This plate joins a gantry column to the runway beam above it. The column is a 180 mm square tube with a 5 mm wall, centred under the plate and welded to it. The beam's bottom flange lies on top: 150 mm wide, 10 mm thick, running fore and aft over the column's axis, with a 6 mm web along its middle. The beam must come off again for transport. When a bridge hits its dampers, the joint sees up to 5 kNm, tipping fore and aft. It works indoors and dry. Make 48 a year.

A removable beam means screws, and they have to stand outside the tube to be reached. I put four M10 screws at 50 mm to each side and 115 mm fore and aft. They pass up through 11 mm holes into threads in the flange, clear of its web.

The two rows are 230 mm apart, so 5 kNm pulls 5,000 / 0.23 = 21.7 kN on one row. That force bends the plate over the 25 mm from the tube's face. With S235 plate 200 mm wide and 15 mm thick, the stress is 21,700 × 25 / 7,500 = 72 MPa.

The width leaves 10 mm beside the tube for a fillet weld, and the 280 mm length leaves 25 mm beyond the holes' centres. The outline is laser cut with 10 mm corners, the holes are drilled in a jig, and paint follows welding.

The model, in CadQuery:

```python
"""Column cap."""

import cadquery as cq

CAP_W, CAP_L, CAP_T = 200, 280, 15
CLEARANCE = {3: 3.4, 4: 4.5, 5: 5.5, 6: 6.6, 8: 9, 10: 11}

CAP_SCREWS = [(a * 50, b * 115) for a in (-1, 1) for b in (-1, 1)]

result = (
    cq.Workplane("XY")
    .rect(CAP_W, CAP_L)
    .extrude(CAP_T)
    .edges("|Z")
    .fillet(10)
    .faces(">Z")
    .workplane(origin=(0, 0, CAP_T))
    .pushPoints(CAP_SCREWS)
    .hole(CLEARANCE[10])
)
```
